This part joins a gearmotor's shaft to the two toothed discs that drive a small rover's track. Distances along the axis are from the middle of the track, plus outward, in mm.

- Shaft: 4 in diameter, with a flat that leaves 3.5 across, running from -10.5 to the shaft's end at 2.5. Nothing else supports the wheel.
- Two motor screw heads, 5.7 across and 8.5 from the axis, stand out to -9.85.
- Discs: 1.5 thick, inner faces at ±4, bore 17.1, with seven 3.2 mm holes on a radius of 12.5. Their teeth must line up.
- Torque: up to 1 N m when the track jams, in both directions.
- The wheel goes on after the motor is mounted, and must come off again with its discs in place.

4,000 a year, from a shop that turns and drills.

A grub screw alone would have to hold 1 N m at a radius of 1.5 mm, about 670 N, and would work loose as the drive reverses. So the bore is broached to the shaft's D. Beside the hole for a retaining screw about 10 mm of flat is left, 1.32 mm to each side of its middle. The peak pressure is 3 x 1,000 / (10 x 1.32²) = 172 MPa, under the 275 at which 6061-T6 yields.

An M3 grub screw only takes up the play and keeps the hub on. It lies midway between the discs, down a clearance hole, where a key reaches it with the discs in place.

The body is turned from bar: a flange 32 mm across and 8 mm wide spaces the discs, and 17 mm pilots centre them. Six tapped holes match the discs' pattern and leave the seventh place for the grub screw. Toward the motor the hub steps down to a 10 mm nose, which passes between the screw heads. A 5 mm relief beyond the shaft's end shortens the broached length.

The part in CadQuery (millimetres):

```python
"""Drive hub. It rides on the gearbox's shaft alone. The D bore carries the torque; the grub screw takes up its play and keeps the hub on."""

import math
import cadquery as cq

SHEET = 2
M3 = 3
M3_CLEAR = 3.4
TRACK_X = 89.5
TEETH = 7
TOOTH = 360 / TEETH
DISC_SCREW_R = 12.5
HUB_D, HUB_FLANGE_D, HUB_FLANGE_W, LEAD_IN = 17, 32, 8, 0.3
INNER_SCREWS, OUTER_SCREWS, GRUB_TOOTH = (0, 2, 4), (1, 3, 5), 6  # by tooth
DRIVE_SHOULDER, DRIVE_TO, DRIVE_NOSE_D, DRIVE_RELIEF_D = -9.3, 6.2, 10, 5
GRUB_WELL = 6


def polar(centre, r, degrees):
    return (centre[0] + r * math.cos(math.radians(degrees)), centre[1] + r * math.sin(math.radians(degrees)))


FRAME_X = 76
FRAME_IN = FRAME_X + SHEET - TRACK_X
SHAFT_D = 4
SHAFT_L = 16
SHAFT_FLAT = 1.5
SHAFT_FLAT_L = 13
SHAFT_END = FRAME_IN - SHEET + SHAFT_L
DRIVE_FROM = SHAFT_END - SHAFT_FLAT_L  # the hub stops on the end of the flat


def teeth_at(r, teeth):
    return [polar((0, 0), r, k * TOOTH) for k in teeth]


HUB_HOLES = teeth_at(DISC_SCREW_R, sorted(INNER_SCREWS + OUTER_SCREWS))


def hub_body(start, end):
    """The flange between the two discs, and the pilots that centre them."""
    flange = (
        cq.Workplane("XY", origin=(0, 0, -HUB_FLANGE_W / 2))
        .circle(HUB_FLANGE_D / 2)
        .extrude(HUB_FLANGE_W)
        .faces("|Z")
        .edges()
        .chamfer(LEAD_IN)
    )
    pilots = (
        cq.Workplane("XY", origin=(0, 0, start))
        .circle(HUB_D / 2)
        .extrude(end - start)
        .faces("|Z")
        .edges()
        .chamfer(LEAD_IN)
    )
    return (
        flange.union(pilots)
        .copyWorkplane(cq.Workplane("XY", origin=(0, 0, end)))
        .pushPoints(HUB_HOLES)
        .hole(M3)
    )


nose = (
    cq.Workplane("XY", origin=(0, 0, DRIVE_FROM))
    .circle(DRIVE_NOSE_D / 2)
    .extrude(DRIVE_SHOULDER - DRIVE_FROM)
)

half_flat = math.sqrt((SHAFT_D / 2) ** 2 - SHAFT_FLAT**2)
bore = (
    cq.Workplane("XY", origin=(0, 0, DRIVE_FROM))
    .transformed(rotate=(0, 0, GRUB_TOOTH * TOOTH))
    .moveTo(SHAFT_FLAT, -half_flat)
    .lineTo(SHAFT_FLAT, half_flat)
    .threePointArc((-SHAFT_D / 2, 0), (SHAFT_FLAT, -half_flat))
    .close()
    .extrude(DRIVE_TO - DRIVE_FROM)
)
lead_in = cq.Solid.makeCone(SHAFT_D / 2 + LEAD_IN, 0, SHAFT_D / 2 + LEAD_IN, pnt=cq.Vector(0, 0, DRIVE_FROM))
relief = (
    cq.Workplane("XY", origin=(0, 0, SHAFT_END))
    .circle(DRIVE_RELIEF_D / 2)
    .extrude(DRIVE_TO - SHAFT_END)
)

grub = cq.Plane(
    origin=(*polar((0, 0), HUB_FLANGE_D / 2, GRUB_TOOTH * TOOTH), 0),
    xDir=(0, 0, -1),
    normal=(*polar((0, 0), 1, GRUB_TOOTH * TOOTH), 0),
)

result = (
    hub_body(DRIVE_SHOULDER, DRIVE_TO)
    .union(nose)
    .cut(bore)
    .cut(cq.Workplane(obj=lead_in))
    .cut(relief)
    .copyWorkplane(cq.Workplane(grub))
    .cboreHole(M3, M3_CLEAR, GRUB_WELL, HUB_FLANGE_D / 2)
)
```
